Operators stop and control the robot at two of its corners. Your piece holds one emergency stop (22.3 mm hole) and three 16 mm push buttons. The push buttons lie back from the outside so that nothing catches them; the stop's head rises 32 mm over its seat and may stand up to 10 mm proud.

Datum: the corner's outward line, n from the robot's axis, u toward the flank, v up.

- The formed cover is 3.5 mm thick and round about the robot's axis, with its outside at n = 526 where u and v are 0, leaning in 3° toward the top. Its opening runs from u = -88 to 59 and is 58 mm high, half round about u = 30, with 6 mm corners at the other end.
- A lamp surrounds it; stay within v = ±38 and u = 70 behind the cover.
- A fixed steel fork, 56 mm wide with a 27 mm slot, stands behind the stop button with its face at n = 490, centred on u = 30.
- The stop's head takes a 250 N blow, which must not go into the cover.

We need 6,000 a year.

The blow decides the layout. The stop button sits at u = 30 in a round well 48 mm wide, with its floor at n = 500, so its head stands about 7 mm proud. Under the well a collar of the same bore runs back to n = 490, where it meets the steel fork. A 250 N push therefore goes straight through the collar into the fork and leaves the cover's bond alone.

The rest is a pocket with its floor at n = 510, 16 mm behind the cover's outside at u = 0 and 9 mm at u = -88, as the cover curves back. The three push buttons form a triangle at u = -34 and -62, in 16.2 mm holes.

I mould it in ABS, the easy choice for a cup with a well and collar in one piece. Walls are about 2.5 mm throughout, so they cool alike. The pocket has 1° of draft and the well 1.5°. A 7 mm flange follows the inside of the cover and is bonded there; it stays within the lamp's limits.

The part in CadQuery (millimetres):

```python
"""Button panel."""

import math
import cadquery as cq


def tan(angle):
    return math.tan(math.radians(angle))


WALL = 3.5
LEAN = 3
END_R, PANEL_Z = 530, 85  # the end panels' lower edge
RIM_Z = 265
CORNER_Z = 160  # outlines are (along the wall, height above CORNER_Z)
RECESS_FROM, RECESS_H, RECESS_FLOOR = -88, 58, 510
STOP_U, STOP_WELL_D, STOP_FLOOR, STOP_HOLE = 30, 48, 500, 22.3  # IEC 60947-5-1 panel hole
STOP_BACK = 490
BUTTONS, BUTTON_HOLE = [(-34, 15), (-34, -15), (-62, 0)], 16.2
MOULD_WALL = 2.5
BOND_FLANGE = 7
CAST_DRAFT = 1.5


def end_wall(depth):
    """The round body, depth under its surface."""
    low, high = 30 - depth, RIM_Z + 4 - depth
    r_low, r_high = [END_R - depth - (z - PANEL_Z) * tan(LEAN) for z in (low, high)]
    return (
        cq.Workplane("XY")
        .polyline([
            (0, low - CORNER_Z),
            (r_low, low - CORNER_Z),
            (r_high, high - CORNER_Z),
            (0, high - CORNER_Z),
        ])
        .close()
        .revolve(360, (0, 0, 0), (0, 1, 0))
    )


def recess_outline(grow, z):
    half = RECESS_H / 2 + grow
    left, r = RECESS_FROM - grow, 6 + grow
    return (
        cq.Workplane("XY", origin=(0, 0, z))
        .moveTo(STOP_U, -half)
        .threePointArc((STOP_U + half, 0), (STOP_U, half))
        .lineTo(left + r, half)
        .tangentArcPoint((left, half - r), relative=False)
        .lineTo(left, r - half)
        .tangentArcPoint((left + r, -half), relative=False)
        .close()
        .val()
    )


def drafted(outline, grow, z0, z1, draft):
    """An outline from z0 to z1, grown by grow at z0 and opening toward z1."""
    wires = [outline(grow, z0), outline(grow + (z1 - z0) * tan(draft), z1)]
    return cq.Workplane(obj=cq.Solid.makeLoft(wires, True))


def cup_hollow(outline, floor, draft=1, grow=0):
    """At its mouth it has the size of the panel's opening."""
    return drafted(outline, grow - (END_R - floor) * tan(draft) - 0.2, floor, END_R, draft)


def stop_cone(r0, r1, z, height):
    """A cone on the stop button's axis, from z upward."""
    return cq.Workplane(obj=cq.Solid.makeCone(r0, r1, height, cq.Vector(STOP_U, 0, z), cq.Vector(0, 0, 1)))


def cup(outline, floor, draft=1):
    """A pocket behind an opening of the end panel, with a flange that is bonded to the panel's inside."""
    return (
        drafted(outline, BOND_FLANGE, floor - MOULD_WALL, END_R, 1)
        .cut(end_wall(WALL + MOULD_WALL))
        .union(cup_hollow(outline, floor - MOULD_WALL, draft, MOULD_WALL))
        .intersect(end_wall(WALL))
        .cut(cup_hollow(outline, floor, draft))
    )


boss_r, boss_h = STOP_WELL_D / 2 + MOULD_WALL - 0.2, RECESS_FLOOR - STOP_BACK - 1.5
boss = stop_cone(boss_r, boss_r + boss_h * tan(CAST_DRAFT), STOP_BACK, boss_h)
boss_hollow = stop_cone(STOP_WELL_D / 2 + 0.2, STOP_WELL_D / 2, STOP_BACK, STOP_FLOOR - MOULD_WALL - STOP_BACK)

well_depth = RECESS_FLOOR - STOP_FLOOR
stop_well = stop_cone(STOP_WELL_D / 2, STOP_WELL_D / 2 + well_depth * tan(CAST_DRAFT), STOP_FLOOR, well_depth)

stop_hole = cq.Workplane("XY", origin=(STOP_U, 0, STOP_FLOOR)).circle(STOP_HOLE / 2).extrude(-MOULD_WALL)
button_holes = (
    cq.Workplane("XY", origin=(0, 0, RECESS_FLOOR))
    .pushPoints(BUTTONS)
    .circle(BUTTON_HOLE / 2)
    .extrude(-MOULD_WALL)
)

result = (
    cup(recess_outline, RECESS_FLOOR)
    .union(boss)
    .cut(boss_hollow)
    .cut(stop_well)
    .cut(stop_hole)
    .cut(button_holes)
)
```
